Body of a quick locking bolt that holds a 6 mm stop on a 10 mm table plate, worked from one side only. Heights are from the stop's outer face, plate side negative. The holes are 16.0 to 16.2 mm. A nut M14 x 1.5, 16 mm high, sits on the outside and is set for stacks of 15 to 34 mm. An M8 screw with a 6 mm stem and a cone runs down the middle. It pushes three 6.5 mm balls, at -17.8, from 4.2 to 5.3 mm off the axis, where they catch under the plate; they must never fall out. An O-ring 13.5 x 1.5 sits at -11, and a 2 x 10 mm spring pin crosses at -7, 3.4 mm off the axis, to retain the screw. Pull reaches 3,300 N. 3,000 a year.

Everything is concentric except the ball and pin holes, so the sleeve is turned from 42CrMo4 bar, cross drilled and blackened.

The plain 15.9 mm shank runs from -28 to -1 and dowels stop and plate together. Its upper end also stops the nut at the 15 mm grip. The M14 thread runs from 2 to 34, enough for the nut at a 34 mm stack, with an 11.8 mm relief below it for the threading tool.

The bore is 6.2 mm, close round the stem, and tapped M8 for the top 19 mm. The pin hole breaks into the bore, so the pin stands 0.7 mm inside it and can catch the screw.

Ball holes are 6.6 mm. After the balls go in, the mouths are staked to about 5.9 mm, which a 6.5 mm ball cannot pass. The section left between these holes is small, but sees only 3,300 N / 67 mm² = 49 MPa. A groove 13.6 mm across and 2 mm wide holds the O-ring.

The model, in FreeCAD:

```python
"""Bolt sleeve. M14 x 1.5 outside, M8 inside. Each ball lies between the drill's cone and the staked lip of its hole."""

from math import radians, sqrt, tan

import FreeCAD as App
import Part
from FreeCAD import Vector

M8 = 8
DRILL_POINT = radians(118 / 2)
PLATE_T = 10
HOLE_D = 16
STOP_T = 6
SHANK_D, EDGE = 15.9, 1
SLEEVE_THREAD = 14
SLEEVE_TOP = 34
SLEEVE_END, SLEEVE_BORE, TAP_L, TAP_DRILL_D, TAP_DRILL_L = -28, 6.2, 19, 6.8, 26
SHANK_TOP, RELIEF_D, RELIEF_W = -1, 11.8, 3  # the plain shank dowels the stop to the table
GROOVE_D = 13.6
GROOVE_W = 2
GROOVE_Z = -11
BALL_D = 6.5
BALL_COUNT = 3
BALL_OUT = 5.3
BALL_HOLE_D, BALL_HOLE_END, LIP_D, LIP_X = 6.6, 2.5, 5.9, 7.1
KEEPER_D = 2
KEEPER_X = 3.4
KEEPER_Z = -7
BALL_Z = -STOP_T - PLATE_T - sqrt((BALL_D / 2) ** 2 - (HOLE_D / 2 - BALL_OUT) ** 2)  # on the hole's far edge


def revolved(*points):
    """The solid that a closed profile of (radius, z) points sweeps around the Z axis."""
    corners = [Vector(r, 0, z) for r, z in points]
    face = Part.Face(Part.makePolygon(corners + corners[:1]))
    return face.revolve(Vector(0, 0, 0), Vector(0, 0, 1), 360)


def drilled(d, depth):
    """The room that a twist drill leaves below the origin: depth at full size, and its point."""
    return revolved((0, -depth - d / 2 / tan(DRILL_POINT)), (d / 2, -depth), (d / 2, 0), (0, 0))


BALL_WAYS = [App.Placement(Vector(0, 0, 0), App.Rotation(Vector(0, 0, 1), 360 * n / BALL_COUNT))
             * App.Placement(Vector(0, 0, BALL_Z), App.Rotation(Vector(0, 1, 0), 90))
             for n in range(BALL_COUNT)]
lip_d = LIP_D

seat = revolved((0, BALL_HOLE_END - BALL_HOLE_D / 2 / tan(DRILL_POINT)), (BALL_HOLE_D / 2, BALL_HOLE_END),
                (BALL_HOLE_D / 2, LIP_X), (lip_d / 2, HOLE_D / 2), (0, HOLE_D / 2))

sleeve = revolved((0, SLEEVE_END), (SHANK_D / 2 - EDGE, SLEEVE_END), (SHANK_D / 2, SLEEVE_END + EDGE),
                  (SHANK_D / 2, GROOVE_Z - GROOVE_W / 2), (GROOVE_D / 2, GROOVE_Z - GROOVE_W / 2),
                  (GROOVE_D / 2, GROOVE_Z + GROOVE_W / 2), (SHANK_D / 2, GROOVE_Z + GROOVE_W / 2),
                  (SHANK_D / 2, SHANK_TOP), (RELIEF_D / 2, SHANK_TOP),
                  (RELIEF_D / 2, SHANK_TOP + RELIEF_W), (SLEEVE_THREAD / 2, SHANK_TOP + RELIEF_W),
                  (SLEEVE_THREAD / 2, SLEEVE_TOP - EDGE), (SLEEVE_THREAD / 2 - EDGE, SLEEVE_TOP), (0, SLEEVE_TOP))

sleeve = sleeve.cut(Part.makeCylinder(SLEEVE_BORE / 2, SLEEVE_TOP - SLEEVE_END, Vector(0, 0, SLEEVE_END)))
sleeve = sleeve.cut(drilled(TAP_DRILL_D, TAP_DRILL_L).translated(Vector(0, 0, SLEEVE_TOP)))
sleeve = sleeve.cut(Part.makeCylinder(M8 / 2, TAP_L, Vector(0, 0, SLEEVE_TOP - TAP_L)))
sleeve = sleeve.cut(Part.makeCylinder(KEEPER_D / 2, SHANK_D, Vector(KEEPER_X, -SHANK_D / 2, KEEPER_Z),
                                      Vector(0, 1, 0)))
for way in BALL_WAYS:
    sleeve = sleeve.cut(seat.transformed(way.toMatrix()))

result = sleeve
Part.show(result)
```
